Please design the inlet half of a disposable resist filter. It closes over the filter element, and trapped air must collect at its vent. We build 50,000 a year.

Measure from the joint plane, up toward the inlet:
- Inlet tip at 133 mm, male 1/2-14 NPT, for fittings up to 34 mm across.
- Element: 57 mm cage up to 88.5 mm, then a 58 mm disc to 91.5 mm, which must be kept central. Resist flows out over it.
- Lower shell: a tongue of 63.4 mm outside diameter stands 3 mm up into this part. The flat weld land runs from 65.8 to 75 mm diameter, and 0.5 mm melts off each face.
- Vent cap, 27 mm off axis: M10 × 1, rim at 114.5 mm, thread bottom at 123.5 mm. The 4.6 mm needle has a 90° point with its apex at 109.6 mm. The O-ring, 4.5 × 1.5, sits under the shoulder of a 6.6 mm stem, at 116.5 mm.
- A 105 × 24 mm label needs a plain cylinder.

The welder has to grip the part and press it down. Load: 5.2 bar at 50 °C, and a burst test at 13.5 bar.

The vent is off centre, so the crown is too: a 320 mm radius with its summit 11.5 mm off axis, toward the vent. A channel leads the last air from there through the inner corner to the 2 mm vent bore.

A bare 4.4 mm crown would see 0.75 × 1.35 × 30.9² / 4.4² = 50 MPa at burst, above PP's 33 MPa. Sixteen ribs and a hub share the load. The ribs also centre the disc, and end short of the hub to let air by.

The summit lies at the ribs' inner ends, inside and out. On the vent's axis it would leave air in the two nearest bays on each side of the vent's own. At a distance d from its summit the crown lies d² / 640 lower: that would be 0.40 mm at the far corners of the nearest ribs' inner ends, 16.0 mm away, but only 0.09 mm in the next bay's outer corner, 7.6 mm away. That would leave a pocket 0.31 mm deep, which couldn't empty past the ribs. The bay beyond would keep one of 0.17 mm. With the summit at 11.5 mm, every bay rises to its inner end, and the gap round the hub rises to the summit. The channel is 1.5 mm wide, to pass between the ribs, and its roof rises by 1°, from 109.4 mm at the summit to 109.7 mm at the bore.

The barrel's wall is 3.0 mm at its thinnest, just above the band: 0.52 × 33.3 / 3.0 = 5.8 MPa at working pressure. The outside is a parallel 69.5 mm cylinder, which seats the label. A cove beside the tongue takes weld flash, and four wedge lugs serve the welder.

It is injection moulded in natural PP. Two splits release the threads and lugs, and the bore has 0.5° of draft.

The model, in CadQuery:

```python
"""Upper shell."""

from math import radians, tan
import cadquery as cq

LENGTH = 202
JOINT_Z = 69  # weld plane, above the outlet's tip
DRAFT = 0.5  # degrees, in the shells
SLEEVE_DRAFT = 0.6  # degrees, in the port and on the arches
CUP_DRAFT = 1  # degrees, on the hub, and in the vent's bore and gland
SHORT_DRAFT = 2  # degrees, on the lugs, and in the vent's well and channel
PLAY = 0.25  # a side, where one moulding locates or clears another
MELT = 0.5  # stock on each face of a butt weld; the faces are drawn as they first touch, with room to close up
BODY_R = 34.75
BORE_R = 31.8  # of the upper shell, at the weld plane
CROWN_WALL, KNUCKLE_R = 4.4, 8
CROWN_R, CROWN_X = 320, 11.5  # its summit lies at the arches' inner ends, so that every bay empties toward it
SHOULDER_R = 12
SUMMIT_TO_TIP = 19.5
BAND_R, BAND_LAND, BAND_H, BAND_BLEND = 37.5, 2.5 + MELT, 5 + MELT, 2  # each shell carries half of the band
TONGUE_PLAY = 0.1
TRAP_W = 1.2
TRAP_R = 7
LUGS, LUG_W, LUG_R, LUG_TOP = 4, 5, 38, 11  # on each shell
ARCHES, ARCH_W, ARCH_DROP, ARCH_R = 16, 2.8, 14, 10  # ribs and a hub carry each crown, and reach so far under its summit
GUIDE_L, RAMP_L = 4, 10  # the arches run on down the wall, where they centre the element
GUTTER_R, TOE_L = 11.8, 6  # they end short of the hub, so that air and dregs pass round it
HUB_R, HUB_BLEND = 10.2, 0.8  # the port runs on inside as the hub
PORT_D = 21.34
PORT_THREAD = 17
PORT_TAPER, PORT_TAPER_L = 1 / 16, 10  # on the diameter, over the whole thread; it passes PORT_D 10 from the tip
PORT_CHAMFER, NECK_D, NECK_BLEND = 1.3, 22.5, 2  # the blend ends below the thread, even at the crown's summit
PORT_BORE = 13.5
VENT_X = 27
BOSS_D, BOSS_H = 13.5, 0.5
STUB_D = 10
STUB_H = 8.5
STUB_BLEND = 0.5
GLAND_D, GLAND_H, SEAL_L = 6.9, 2.2, 2.8  # parallel as far as the O-ring slides
WELL_D, VENT_BORE = 5.6, 2
CHANNEL_L, CHANNEL_W, CHANNEL_DEPTH = 15, 2, 0.3  # leads the last air from the summit to the bore; draft leaves it 1.5 wide at the crown
CHANNEL_RISE = 1  # degrees, toward the bore
CAP_GAP = 0.5
LEAD_IN = 0.4
STEM_Z = 2
NEEDLE_D = 4.6
NEEDLE_Z = -2.6
ENTRY_L = 1.5
END_R = 29
UPPER_L = LENGTH - JOINT_Z
STUB_TO_TIP = SUMMIT_TO_TIP - BOSS_H - STUB_H
RIM_TO_TIP = SUMMIT_TO_TIP - BOSS_H - CAP_GAP
TONGUE_R = BORE_R - TONGUE_PLAY
WELD_R = TONGUE_R + TRAP_W  # the weld runs from here to the band's outside


def lean(height, angle=SHORT_DRAFT):
    return height * tan(radians(angle))


def port_d(back):
    """The taper thread's major diameter, so far back from the tip."""
    return PORT_D - (PORT_TAPER_L - back) * PORT_TAPER


def dome(radius, summit, shoulder, draft=0):
    """A barrel under a crown whose summit lies on the vent's side."""
    crown = cq.Workplane("XZ", origin=(-CROWN_X, 0, summit - CROWN_R)).sphere(CROWN_R)
    return (
        cq.Workplane("XY")
        .circle(radius)
        .extrude(summit + 1, taper=draft)
        .intersect(crown)
        .faces("%SPHERE")
        .edges()
        .fillet(shoulder)
    )


def arches(summit):
    """Radial ribs that run under the crown, round the knuckle and down the barrel."""
    edge, guide_r = summit - ARCH_DROP, END_R + PLAY
    foot = edge - ARCH_R - GUIDE_L
    ribs = (
        cq.Workplane("XY", origin=(0, 0, summit))
        .polarArray((BODY_R + HUB_R) / 2, 180 / ARCHES, 360, ARCHES)
        .rect(BODY_R - HUB_R, ARCH_W)
        .extrude(foot - RAMP_L - summit, taper=SLEEVE_DRAFT)
    )
    profile = (
        cq.Sketch()
        .polygon([
            (GUTTER_R, summit), (GUTTER_R, summit - CROWN_WALL + CHANNEL_DEPTH),  # the toes start inside the crown
            (GUTTER_R + TOE_L, edge), (guide_r, edge),
            (guide_r + lean(edge - foot, DRAFT), foot), (BORE_R, foot - RAMP_L), (BORE_R, summit), (GUTTER_R, summit),
        ])
        .vertices(cq.selectors.NearestToPointSelector((guide_r, edge, 0)))
        .fillet(ARCH_R)
    )
    return ribs.intersect(cq.Workplane("XZ").placeSketch(profile).revolve())


def shell(tip, bore_r, hub_face):
    """What both shells share: weld plane on z = 0, port up, vent toward -x."""
    summit, stub_top, rim = tip - SUMMIT_TO_TIP, tip - STUB_TO_TIP, tip - RIM_TO_TIP
    root, neck_top, nose_r = summit - SHOULDER_R, tip - PORT_THREAD, port_d(PORT_CHAMFER) / 2
    ledge, apex = rim + STEM_Z - GLAND_H, rim + NEEDLE_Z - NEEDLE_D / 2

    hub = (
        cq.Workplane("XY", origin=(0, 0, hub_face))
        .circle(HUB_R)
        .extrude(summit - hub_face, taper=-CUP_DRAFT)
    )
    room = dome(bore_r, summit - CROWN_WALL, KNUCKLE_R, DRAFT).cut(hub)
    room = room.newObject(room.faces("%SPHERE").val().innerWires()).edges().fillet(HUB_BLEND)
    room = room.cut(arches(summit))

    band = (
        cq.Sketch()
        .polygon([(0, 0), (BAND_R, 0), (BAND_R, BAND_LAND), (BODY_R, BAND_H), (0, BAND_H), (0, 0)])
        .vertices(cq.selectors.NearestToPointSelector((BAND_R, BAND_LAND, 0)))
        .fillet(BAND_BLEND)
    )
    port = (
        cq.Workplane("XZ")
        .polyline([
            (0, root), (NECK_D / 2, root), (NECK_D / 2, neck_top), (port_d(PORT_THREAD) / 2, neck_top),
            (nose_r, tip - PORT_CHAMFER), (nose_r - PORT_CHAMFER, tip), (0, tip),
        ])
        .close()
        .revolve()
    )
    cup = (
        dome(BODY_R, summit, SHOULDER_R)
        .union(cq.Workplane("XZ").placeSketch(band).revolve())
        .union(port)
    )
    cup = cup.newObject(cup.faces("%SPHERE").val().innerWires()).edges().fillet(NECK_BLEND)

    # wedge lugs, by which the welder holds the shell
    lug = (
        cq.Workplane("XZ")
        .polyline([
            (WELD_R, BAND_LAND), (BODY_R, BAND_LAND), (LUG_R, LUG_TOP), (WELD_R, LUG_TOP + lean(LUG_R - WELD_R)),
        ])
        .close()
        .extrude(LUG_W / 2, both=True)
    )
    for i in range(LUGS):
        cup = cup.union(lug.rotate((0, 0, 0), (0, 0, 1), i * 360 / LUGS))

    # vent boss and stub
    boss_top = cq.Workplane("XY", origin=(-VENT_X, 0, summit + BOSS_H))
    stub = boss_top.circle(STUB_D / 2).extrude(STUB_H, combine=False)
    vent = (
        boss_top.circle(BOSS_D / 2)
        .extrude(-(BOSS_H + SHOULDER_R), combine=False)
        .union(stub)
        .faces("|Z")
        .faces(">Z[-2]")
        .edges(cq.selectors.RadiusNthSelector(0))
        .fillet(STUB_BLEND)
    )
    cup = cup.union(vent).cut(room)

    port_bore = (
        cq.Workplane("XY", origin=(0, 0, hub_face))
        .circle(PORT_BORE / 2 + lean(tip - hub_face, SLEEVE_DRAFT))
        .extrude(tip - hub_face, taper=SLEEVE_DRAFT)
    )
    # vent bore, seat, well and gland
    vent_bore = (
        cq.Workplane("XZ", origin=(-VENT_X, 0, 0))
        .polyline([
            (0, root), (VENT_BORE / 2 + lean(apex - root, CUP_DRAFT), root),
            (VENT_BORE / 2, apex + VENT_BORE / 2), (WELL_D / 2, apex + WELL_D / 2),
            (WELL_D / 2 + lean(ledge - apex), ledge), (GLAND_D / 2, ledge), (GLAND_D / 2, ledge + SEAL_L),
            (GLAND_D / 2 + lean(stub_top - ENTRY_L - ledge - SEAL_L, CUP_DRAFT), stub_top - ENTRY_L),
            (GLAND_D / 2 + LEAD_IN, stub_top), (0, stub_top),
        ])
        .close()
        .revolve()
    )
    channel = (
        cq.Workplane("XY", origin=(-VENT_X + CHANNEL_L / 2, 0, root))
        .slot2D(CHANNEL_L + CHANNEL_W, CHANNEL_W)
        .extrude(SHOULDER_R - CROWN_WALL + CHANNEL_DEPTH, taper=SHORT_DRAFT)
        .rotate((CHANNEL_L - VENT_X, 0, summit), (CHANNEL_L - VENT_X, 1, summit), CHANNEL_RISE)
    )
    return cup.cut(port_bore).cut(vent_bore).cut(channel)


# The outside is parallel, as a seat for the label; the splits need no draft there.
upper = shell(UPPER_L, BORE_R, UPPER_L - SUMMIT_TO_TIP - ARCH_DROP)
result = upper.cut(cq.Workplane(obj=cq.Solid.makeTorus(WELD_R - TRAP_R, TRAP_R)))
```
